- Keeps two shaft O-rings in their bore at the front of an underwater servo, and keeps sand away from them.
- Datum: the case's front face.
- Bore in the aluminium case: Ø8.6 mm, 5.3 mm deep, with a 0.3 mm lead-in. Rings and spacer need the inner 4.2 mm.
- A ground Ø6 mm stainless shaft turns through it by ±135° and must not be scratched.
- A Ø21.5 mm disc turns with the shaft; its rear face is 0.8 mm ahead of the case.
- Water pressure is equal on both sides, so there is no lasting load.
- Sea water. The operator takes it out to renew the rings.
- 600 a year, plus spares.

With no real load, the choice falls to what sea water and a ground shaft tolerate. Acetal does not corrode, and it will not score the shaft if it touches. It is turned from black rod.

The spigot is 1.1 mm long, exactly what rings and spacer leave of the bore. At Ø8.68 it is 0.08 mm over size, a strain of about 0.9%, so it holds by its own spring without glue and can be levered out again. A 0.3 mm chamfer starts it into the bore.

The Ø6.2 hole clears the shaft by 0.1 mm all round before pressing. The rim has the disc's own diameter, Ø21.5, and is 0.5 mm thick. This narrows the gap behind the turning disc to 0.3 mm, which keeps coarse sand out, and the disc in turn stops the retainer from creeping out.

The part in build123d (millimetres):

```python
"""Seal retainer. Its spigot shuts the seal bore; its rim keeps sand from behind the flange, which shuts it in."""

from build123d import *

LEAD_IN = 0.3
FLANGE_D = 21.5
RETAINER_RIM = 0.5
SHAFT_CLEAR = 6.2
SEAL_BORE = 8.6
SEAL_DEPTH = 5.3
SEAL_GROOVE = 1.85
SEAL_SPACER = 0.5
RETAINER_TIGHT = 0.08
RETAINER_LENGTH = SEAL_DEPTH - 2 * SEAL_GROOVE - SEAL_SPACER
UP, DOWN = (Align.CENTER, Align.CENTER, Align.MIN), (Align.CENTER, Align.CENTER, Align.MAX)

with BuildPart() as retainer:
    Cylinder((SEAL_BORE + RETAINER_TIGHT) / 2, RETAINER_LENGTH, align=UP)
    chamfer(retainer.edges().sort_by(Axis.Z)[-1], LEAD_IN)
    Cylinder(FLANGE_D / 2, RETAINER_RIM, align=DOWN)
    Hole(SHAFT_CLEAR / 2)

result = retainer.part
```
